A 19 inch laser source of 55 kg stands in the machine's control cabinet and needs a shelf.

Datum: the cabinet's middle across, the source's middle front to back, and the shelf's top face. The source is fixed by four M5 screws from above, 232 mm to each side and 200 mm to front and back. With the source in place the shelf's underside is reached only through the cabinet's door on the left, at arm's length: the far screws are about 580 mm in. A fifth M5 screw, at 258 left and 100 back, holds the door's check strap.

On the right the cabinet's wall stands at 348 mm, and the shelf is welded to it. On the left a 30 mm wide tube runs front to back, from 278 to 308 mm out. Its height is set to suit the shelf. A drip tray is welded to the shelf's rear edge, 250 mm behind the datum.

Assume 3 g on the lorry.

On the lorry the source presses with 55 × 9.81 × 3 = 1.6 kN over a span of 626 mm, which is about 127 N m.

A flat 3 mm sheet would sag, so the front and rear edges of the shelf are folded down 30 mm. That gives a section modulus of about 1.6 cm³ and a stress near 77 MPa. At rest it sags about 0.2 mm. The material is 3 mm DC01, laser cut and folded, and the rear fold gives the drip tray a face to be welded to.

The shelf is 500 mm deep. On the left the folds stop 15 mm short of the tube, and a flat tongue 476 mm wide runs on over its full 30 mm width. It rests there and is welded. On the right the sheet meets the wall.

Five M5 clinch nuts are pressed in, four for the source and one for the strap, so every screw goes in from above.

The model, in build123d:

```python
"""Source shelf."""

import math
from itertools import pairwise
from types import SimpleNamespace as Sizes
from build123d import *

X, Y, Z = Vector(1, 0, 0), Vector(0, 1, 0), Vector(0, 0, 1)
SIDES = {"left": -1, "right": 1}
T2 = 1.9
T3 = 3.04
T5 = 4.76
FACED = 18.5  # plate of 25.4, milled on both faces
CLINCH = {4: (5.41, 7.87, 2), 5: (6.35, 8.7, 2), 6: (8.75, 11, 4)}  # self-clinching nuts: hole, body, height
LENGTH = 4450
GANTRY_Y, CARRIAGE_X = 3535, -162
BED_L = 4240
GIRDER_TOP = 515
CROSS = (100, 150, 6)
ZONE, ZONES = 1064, 3
CROSS_Y = [160, *(1100 + ZONE * k for k in range(ZONES + 1))]
ZONE_Y = [y + ZONE / 2 for y in CROSS_Y[1:-1]]
HOPPER = Sizes(top=790, mouth=370, z=490, slope=32, lip=22, upstand=28, length=ZONE - CROSS[0] - 2 * T2, flange=49.5)
SERVICE, SERVICE_AT, SERVICE_LAP = (230, 460), (150, 200), 22
DUCT_X = -735
DUCT_Y = (150, 4130)
RISER_X = -705
RISER_Y = -300
AIR_VALVE_AT, AIR_VALVE_SCREWS = (-90, 520), [(-10, -15), (10, 15)]
SPIGOT_AT = (-760, 197)
CLEAN_OUT_SCREWS = (157, 80)
CAP = (LENGTH - BED_L) / 2 - T5
CAP_SCREW_X, CAP_SCREW_Z = 1172, (180, 495)
RAIL25 = Sizes(w=23, h=22, waist=16.6, hole=7, head=11, sink=9, top=40, gap=5.5, block_w=48, block_l=84, steel_l=58, grid=35, m=6, deep=8, shoulder=4, nipple=32)
PAD_H = 20
PAD_TOP = GIRDER_TOP + PAD_H
PAIR = 17
SHOE_X = (870, 1135)
SHOE_Z = PAD_TOP + RAIL25.top
SHOE_TOP = SHOE_Z + FACED
BEAM = Sizes(length=2220, half=95, front=92, z=775, high=200, deck=185, wing=(123, 14), wall=8, rib=6, rail_y=-70, rail_z=55, seat=40, rack_edge=62)
SPACER_L = 50
HOUSING_Y = (-BEAM.half - SPACER_L - T2, 165)
HOUSING_SCREW_X, HOUSING_SCREW_Z = 1135, {-1: [860], 1: [860, 1010]}  # into the end plate, behind and in front
X_TRAY_Z = (842, 898)
TRAY_BAR = (40, 40, 3)
TRAY_BAR_Y = -250
TRAY_SCREW_X = (1085, 1113)
STAND_Y = (-330, -170)
STAND_H = X_TRAY_Z[0] - TRAY_BAR[1] - SHOE_TOP
PUMP_Z = 900
PUMP_SCREWS = 58
X_BELLOWS = Sizes(axis="X", left=-157, right=130, top=1067, low=(800, 980), pleats=35, fold=30, screws=[(-60, 1030), (60, 1030)])
CARRIAGE_W = 271
BOX_Y = (-385, 255)
ROOF_SCREW_Y, ROOF_LIP = (-350, -60, 220), 24
BRACKET_SCREW = 20
VALVES_AT, REGULATOR_AT, VALVE_SCREWS, JUNCTION_AT = [(-88, -315), (-30, -280)], (44, -315), 32, (70, -180)
DOOR_DEPTH = 178
HINGE_Z = (900, 1267)
PANE = (228, 400, 3)
PANE_Z = 1185
PANE_LAP = 20
HINGE = Sizes(length=44, leaf=21, t=4, rise=6, barrel=10, screw=(14, 13))
Y_CHAIN = Sizes(name="Y", pitch=70, high=60, wide=140, radius=200, links=35, turn=18, camber=0, tilt=0, start=(1830, 420), end=(3085, X_TRAY_Z[0] + T3 + 30), middle=-1305, fiber=1)
X_CHAIN = Sizes(name="X", pitch=66, high=50, wide=96, radius=150, links=25, turn=25, camber=0.8, tilt=0, start=(68, X_TRAY_Z[0] + T3 + 25), end=(CARRIAGE_X + CARRIAGE_W / 2 - BRACKET_SCREW + 33, 1212), middle=-275, fiber=-1)
ANCHOR_SCREW = 20
Y_TRAY_X = (-1410, -1225)
Y_TRAY_Y = (150, 2000, 3900)
OUTRIGGER_Y = (700, 1650, 2450, 3400)
CABINET_W = 700
HOOP = Sizes(y=1035, knee=1010, lean=15, rise=490, depth=150, r=60, bar=35, gap=2.5)
CABINET_D = HOOP.y + HOOP.depth
FRONT_KNEE = HOOP.knee + HOOP.depth * math.tan(math.radians(HOOP.lean / 2))
CONSOLE_SCREW = (392, 16)
HATCH_Y = (80, 950)
HATCH_Z = (160, 1160)
HATCH_HINGE_Z = (260, 660, 1060)
STRAP = Sizes(w=25, t=1.5, y=500, door_z=1130, shelf_x=-258, loop=24, low=690, plate=5, eye=10)  # taut with the door open
SHELF_Y = 600
SHELF_W = 500
SOURCE_SCREWS = (200, 232)
BEARER = (30, 40, 2)
BEARER_X = T2 - CABINET_W / 2 + BEARER[1] + BEARER[0] / 2
EARTH_AT = {"panel": (-300, -270), "floor": (230, 880), "door": (340, -400), "bed": (-1130, OUTRIGGER_Y[-1]), "gantry": (1115, -157), "carriage": (-90, -170)}
SCREEN, SCREEN_AT, COOLER, COOLER_Z, BEZEL = (480, 310), 225, (360, 600), 490, 20


def sin(degrees):
    return math.sin(math.radians(degrees))


def cos(degrees):
    return math.cos(math.radians(degrees))


def both(half, middle=0):
    return middle - half, middle + half


def mean(span):
    return (span[0] + span[1]) / 2


def size(span):
    return span[1] - span[0]


def grid(xs, ys, zs=0):
    xs, ys, zs = (v if isinstance(v, (list, tuple)) else [v] for v in (xs, ys, zs))
    return [(x, y, z) for x in xs for y in ys for z in zs]


def at(point, up=Z, along=None):
    return Plane(point, x_dir=(X if abs(up.X) < 0.9 else Y) if along is None else along, z_dir=up).location


def within(frame, points):
    return [tuple((frame * Pos(*p)).position) for p in points]


def block(x, y, z, mode=Mode.ADD):
    """A box; each size is a span (from, to) or a centred length."""
    spans = [sorted(v) if isinstance(v, tuple) else both(v / 2) for v in (x, y, z)]
    with Locations(tuple(map(mean, spans))):
        Box(*map(size, spans), mode=mode)


def pins(points, d, length, up=Z, mode=Mode.ADD):
    with Locations(*[at(p, up) for p in points]):
        Cylinder(d / 2, length, align=(Align.CENTER, Align.CENTER, Align.MIN), mode=mode)


def holes(points, d, depth, up=Z):
    """Holes from a face that looks along up; at a thread's own diameter they are tapped through."""
    pins(points, d, depth, -up, Mode.SUBTRACT)


def fold(plane, path, span, t, rolled=None):
    """Folded sheet: path is one face of its section, the metal lies to the left, and span runs along the plane's normal.
    Bends have an inside radius of t; rolled gives the outside radius of the corners that it numbers."""
    points = [Vector(p) for p in path]
    lefts = [Z.cross((b - a).normalized()) for a, b in pairwise(points)]
    mitres = [lefts[0], *((a + b) / (1 + a.dot(b)) for a, b in pairwise(lefts)), lefts[-1]]
    behind = [p + m * t for p, m in zip(points, mitres)]
    start, end = sorted(span) if isinstance(span, tuple) else both(span / 2)
    with BuildSketch(plane.offset(start)) as section:
        Polygon(*[(p.X, p.Y) for p in points + behind[::-1]], align=None)
        for k, (a, b) in enumerate(pairwise(lefts), 1):
            outside = (rolled or {}).get(k, 2 * t)
            corners = (points[k], behind[k]) if a.cross(b).Z > 0 else (behind[k], points[k])
            for corner, r in zip(corners, (outside, outside - t)):
                fillet(section.vertices().sort_by_distance(corner)[0], r)
    extrude(section.sketch, end - start, dir=plane.z_dir)


def nut_holes(piece):
    """The holes that a sheet's clinch nuts are pressed into."""
    for m, points, up, t in CLINCH_SEATS[piece]:
        holes(points, CLINCH[m][0], t, up)


def hinge_screws(levels):
    return [z for level in levels for z in both(HINGE.screw[1], level)]


SLOPE_FACE = Plane((0, 0, 0), x_dir=(cos(HOPPER.slope), 0, -sin(HOPPER.slope)), z_dir=(sin(HOPPER.slope), 0, cos(HOPPER.slope))).offset(T2)
SERVICE_SCREWS = grid((0, SERVICE[0] / 2), both((SERVICE[1] + SERVICE_LAP) / 2))  # clear of the comb above
DUCT_PORTS = grid(RISER_X - DUCT_X, [y + RISER_Y - mean(DUCT_Y) for y in ZONE_Y])
Y_ANCHOR = Y_CHAIN.end[0] + Y_CHAIN.pitch / 2 - GANTRY_Y
X_BELLOWS_EAR = X_BELLOWS.top + 12
HOOP_BACK = Plane((0, HOOP.y, HOOP.knee), x_dir=-X, z_dir=(0, cos(HOOP.lean), sin(HOOP.lean)))
HOOP_FRONT = Plane((0, CABINET_D, FRONT_KNEE), x_dir=-X, z_dir=HOOP_BACK.z_dir)


def panel_screws(outer, middle=0, z=0):
    return grid(both((outer[0] - BEZEL) / 2), both((outer[1] - BEZEL) / 2, middle), z)


CONSOLE_FACE = Plane((0, CABINET_D, 0), x_dir=-X, z_dir=Y)
CONSOLE_UNITS = ((HOOP_FRONT, SCREEN, SCREEN_AT), (CONSOLE_FACE, COOLER, COOLER_Z))
HOUSING_NUTS = {side: [(5, grid(side * (HOUSING_SCREW_X - BEAM.length / 2), y - way * T2, [z - BEAM.z for z in HOUSING_SCREW_Z[way]]), Y * way, T3) for y, way in zip(HOUSING_Y, (-1, 1))] for side in SIDES.values()}
CAP_NUTS = (6, grid(both(CAP_SCREW_X), CAP, CAP_SCREW_Z), Y, T2)
CLINCH_SEATS = {
    "Duct lid": [(4, [(x + AIR_VALVE_AT[0] + u, y + AIR_VALVE_AT[1] + v, T3) for x, y, _ in DUCT_PORTS for u, v in AIR_VALVE_SCREWS], Z, T3)],
    "Hopper grille": [(6, within(SLOPE_FACE.location * Pos(*SERVICE_AT), SERVICE_SCREWS), SLOPE_FACE.z_dir, T2)],
    "Rear cap": [CAP_NUTS],
    "Front cap": [CAP_NUTS, (5, grid(both(CLEAN_OUT_SCREWS[0], -DUCT_X), 0, both(CLEAN_OUT_SCREWS[1], SPIGOT_AT[1])), -Y, T2)],
    "Y chain tray": [(4, grid(both(ANCHOR_SCREW, Y_CHAIN.middle - mean(Y_TRAY_X)), Y_CHAIN.start[0] + Y_CHAIN.pitch / 2 - mean(Y_TRAY_Y[:2]), T2), Z, T2)],
    "Beam end plate": HOUSING_NUTS[1],
    "Left beam end plate": [*HOUSING_NUTS[-1], (5, grid(-T3, both(PUMP_SCREWS), PUMP_Z - BEAM.z), -X, T3)],
    "Tray stand": [(6, grid([x - SHOE_X[1] for x in TRAY_SCREW_X], TRAY_BAR_Y - mean(STAND_Y), STAND_H), Z, T3)],
    "X chain tray": [(4, grid(both(ANCHOR_SCREW, Y_CHAIN.middle), Y_ANCHOR, T3) + grid(X_CHAIN.start[0] - X_CHAIN.pitch / 2, both(ANCHOR_SCREW, X_CHAIN.middle), T3), Z, T3)],
    "Left box side": [(4, grid(0, both(PAIR), X_BELLOWS_EAR), -X, T2)],
    "Right box side": [(4, grid(T2, BOX_Y[1] + 1 - HINGE.screw[0], hinge_screws(HINGE_Z)), X, T2)],
    "Box floor": [(4, [(u, y, T2) for x, y in (*VALVES_AT, REGULATOR_AT, JUNCTION_AT) for u in both(VALVE_SCREWS, x)], Z, T2), (5, [(*EARTH_AT["carriage"], T2)], Z, T2)],
    "Box roof": [(4, grid(side * CARRIAGE_W / 2, ROOF_SCREW_Y, 9 - ROOF_LIP), X * side, T2) for side in SIDES.values()],
    "Chain bracket": [(4, grid(BRACKET_SCREW, both(ANCHOR_SCREW)), Z, T3)],
    "Head door": [(4, grid(both((PANE[0] - PANE_LAP) / 2), DOOR_DEPTH, both((PANE[1] - PANE_LAP) / 2, PANE_Z)), Y, T2), (4, grid(CARRIAGE_W / 2 + T2, HINGE.screw[0] - 1, hinge_screws(HINGE_Z)), X, T2)],
    "Cabinet floor": [(5, [(*EARTH_AT["floor"], 0)], -Z, T3)],
    "Left cabinet side": [(4, grid(0, HATCH_Y[1] - 1 + HINGE.screw[0], hinge_screws(HATCH_HINGE_Z)), -X, T2)],
    "Console front": [(4, within(plane.location, panel_screws(outer, middle)), plane.z_dir, T2) for plane, outer, middle in CONSOLE_UNITS],
    "Console back": [(4, grid(side * (CABINET_W / 2 - T2), (CONSOLE_SCREW[0], CONSOLE_SCREW[0] + 24), CONSOLE_SCREW[1]), X * side, T2) for side in SIDES.values()],
    "Cabinet door": [(4, grid(size(HATCH_Y) / 2 - 1 - HINGE.screw[0], [z - mean(HATCH_Z) for z in hinge_screws(HATCH_HINGE_Z)]), -Z, T2)],
    "Source shelf": [(5, grid(*map(both, SOURCE_SCREWS[::-1])) + [(STRAP.shelf_x, STRAP.y - SHELF_Y, 0)], Z, T3)],
    "Mounting panel": [(5, [(*EARTH_AT["panel"], 0)], Z, T5)],
}
GANTRY = Pos(0, GANTRY_Y)
Y_CHAIN.frame, Y_CHAIN.goal, Y_CHAIN.way = at((Y_CHAIN.middle, *Y_CHAIN.start), Z, -Y), Vector(Y_CHAIN.middle, *Y_CHAIN.end), Y
X_CHAIN.frame, X_CHAIN.way = GANTRY * Pos(X_CHAIN.start[0], X_CHAIN.middle, X_CHAIN.start[1]), X
X_CHAIN.goal = Vector(X_CHAIN.end[0], GANTRY_Y + X_CHAIN.middle, X_CHAIN.end[1])

with BuildPart() as shelf:
    fold(Plane.YZ, [(SHELF_W / 2, -30), (SHELF_W / 2, 0), (-SHELF_W / 2, 0), (-SHELF_W / 2, -30)], (BEARER_X + BEARER[0], CABINET_W / 2 - T2), T3)
    block(both(BEARER[0], BEARER_X + BEARER[0] / 2), SHELF_W - 8 * T3, (-T3, 0))
    nut_holes("Source shelf")

result = shelf.part
```
